An upright control card, 60 mm long and 1.6 mm thick, needs thirteen connections to the main board of a mains power supply and has to be held square by them. The card's back face stands 4.9 mm from the row of holes in the 1.6 mm main board, its own holes lie 4 mm above that board, and both sets are 1.0 mm wide. Counting along the row, the ninth and tenth lines swing together up to 390 V and must stay at least 5 mm clear of the others; a large capacitor overhead leaves 6 mm of height above the row, and 30,000 sets are built a year.

A bought right-angle pin header both connects the card and holds it up. At the common 2.54 mm pitch I take a body of 22 places, 55.9 mm long, which fits the 60 mm card and steadies it along nearly its whole length.

Only thirteen places carry pins. Three empty places before the ninth pin and two after the tenth leave at least 6.9 mm of clear distance round the pair that swings to 390 V. A few other places are empty too.

Each pin is 0.7 mm thick, rises from the main board, turns at 4 mm height and passes through the card, standing 1.2 mm out of both boards for soldering. The body is 2.5 mm thick and lies flat against the card's back, which sets it square. At 5.3 mm high it stays under the capacitor.

The part in CadQuery (millimetres):

```python
"""Card header."""

import cadquery as cq

BOARD_T = 1.6
PITCH = 2.54
LEAD_END = -BOARD_T - 1.2
HEADER_PINS, HEADER_Y, HEADER_OUT, HEADER_UP = (0, 1, 2, 3, 5, 9, 10, 11, 15, 16, 19, 20, 21), 3, 6.5, 4

# lead diameter, and where its leads meet the board
d, pins = 0.7, [(0, HEADER_Y + PITCH * k) for k in HEADER_PINS]

header = (
    cq.Workplane("XY", origin=(HEADER_OUT - BOARD_T - 2.5, pins[0][1] - PITCH / 2, 0))
    .box(2.5, pins[-1][1] - pins[0][1] + PITCH, HEADER_UP + PITCH / 2, centered=False)
)

# Leads that rise through the board, and go on into the body.
path = (
    cq.Workplane("XZ")
    .moveTo(0, LEAD_END)
    .lineTo(0, HEADER_UP - d)
    .tangentArcPoint((d, HEADER_UP), relative=False)
    .lineTo(HEADER_OUT + 1.2, HEADER_UP)
)
lead = cq.Workplane("XY", origin=(0, 0, LEAD_END)).circle(d / 2).sweep(path)
for x, y in pins:
    header = header.union(lead.translate((x, y, 0)))

result = header
```
